In a music stand's column, a 12 mm steel tube with a 0.9 mm wall slides in another with a 13.6 mm bore. Two of these parts, facing each other, fill the gap round the inner tube's foot. They guide it, and they stop it from being pulled out: a ring with a 12.4 mm opening sits on the outer tube's end. At least 45 mm of tube must stay in tube there. The inner tube carries 0.06 mm of powder coat and has two 4 mm holes on each side, 10 and 40 mm above its foot. The desk's load presses the tube sideways with up to 50 N. The parts are laid on by hand before the tubes are joined, with no glue or screws; 120,000 a year.

With only 0.8 mm between the tubes, the guide has to be a thin shell, and one that needs no fastening of its own.

Each is just under half a sleeve, injection moulded in PA6, which slides well on steel. Its wall is 0.62 mm: a bore radius of 6.08 mm fits the coated tube, and an outer radius of 6.7 mm leaves 0.1 mm to the outer tube. The two halves stay 2 mm apart, so they never pinch.

Two 3.7 mm pips reach 0.7 mm into the tube's holes and carry the pull. They can't slip out, because the outer tube leaves the shell only 0.1 mm to move.

At full height the shell's upper end meets the ring and overlaps it by 0.5 mm. The length of 50 mm is therefore also the length of tube that stays in. Even if 50 N lands on the last 10 mm, the pressure is only about 0.4 MPa.

CAD program (OpenSCAD, mm):

```openscad
// Top shell.

$fn = 96;

COAT = 0.08;  // allowed on each face for 60 microns of powder
MIDDLE_D = 15;
TOP_D = 12;
OUTER_WALL = 0.7;
// a shell's length of tube stays in tube at full height
SHELL_L = 50;
SHELL_GAP = 2;
SHELL_PLAY = 0.1;
PIP_UPS = [10, 40];
PIP_D = 3.7;

inner = TOP_D;
outer = MIDDLE_D;

r_out = outer / 2 - OUTER_WALL - SHELL_PLAY;
r_in = inner / 2 + COAT;
x_cut = SHELL_GAP / 2;

module shell() {
    linear_extrude(SHELL_L)
        intersection() {
            difference() {
                circle(r_out);
                circle(r_in);
            }
            translate([x_cut, -r_out])
                square(2 * r_out);
        }
}

module pips() {
    for (z = PIP_UPS)
        translate([inner / 2 - OUTER_WALL, 0, z])
            rotate([0, 90, 0])
                cylinder(d = PIP_D, h = OUTER_WALL + 2 * COAT);
}

union() {
    shell();
    pips();
}
```
